If a home switch fails, a carriage runs on toward the rear of its two guide shafts. On each shaft a rubber ring, 18 mm outside and 4 thick, takes the bump. What's missing is the part behind the ring that stops it.
- Shaft: stainless steel, ground to 9.96 mm, no groove, shoulder or flat.
- The place along the shaft is set at assembly, to a fraction of a millimetre, and must then stay.
- Worst push: the drive stalled, 110 N, possibly all on one shaft.
- Room: 10 mm around the shaft's axis, as sample tubes rise close beside the left shaft, and 20 mm along it behind the ring.
- It is slid on over the shaft's free end, past more than 400 mm of surface on which plastic bushings will run, so it must not scratch.
- 300 a year, two in each machine.

A ring with a set screw can be put anywhere on a plain shaft, which is what the setting at assembly needs.

The ring is turned from 6061-T6 bar: 16 mm outside, 8 long, with a reamed 10 mm bore. That leaves 0.04 mm of play on the shaft, enough to slide and too little to cock. Chamfers of 0.4 mm at both ends of the bore keep sharp edges off the running surface. Tumbling and anodising follow.

The 16 mm outside gives the rubber a ring-shaped seat 2.6 mm wide beside the chamfer. The wall is 3 mm, so an M3 x 3 set screw has six turns of thread and ends flush with the outside. It sits at mid-length.

The screw's grip against 110 N depends on how it bites into the stainless shaft, so that is to be tested with a push on a sample.

The part in FreeCAD (millimetres):

```python
"""Stop collar."""

import FreeCAD as App
import Part
from FreeCAD import Vector

LEAD_IN = 0.4
SHAFT_D = 10
STOP_D, STOP_L = 16, 8
UP = Vector(0, 0, 1)
DOWN = Vector(0, 0, -1)
FORE = Vector(1, 0, 0)

collar = Part.makeCylinder(STOP_D / 2, STOP_L)
bore = Part.makeCylinder(SHAFT_D / 2, STOP_L)
mouths = [
    Part.makeCone(SHAFT_D / 2 + LEAD_IN, SHAFT_D / 2, LEAD_IN, Vector(0, 0, STOP_L), DOWN),
    Part.makeCone(SHAFT_D / 2 + LEAD_IN, SHAFT_D / 2, LEAD_IN, Vector(0, 0, 0), UP),
]
screw_hole = Part.makeCylinder(3 / 2, STOP_D / 2, Vector(0, 0, STOP_L / 2), FORE)

part = collar.cut(bore)
for mouth in mouths:
    part = part.cut(mouth)
part = part.cut(screw_hole)

result = part.removeSplitter()
Part.show(result)
```
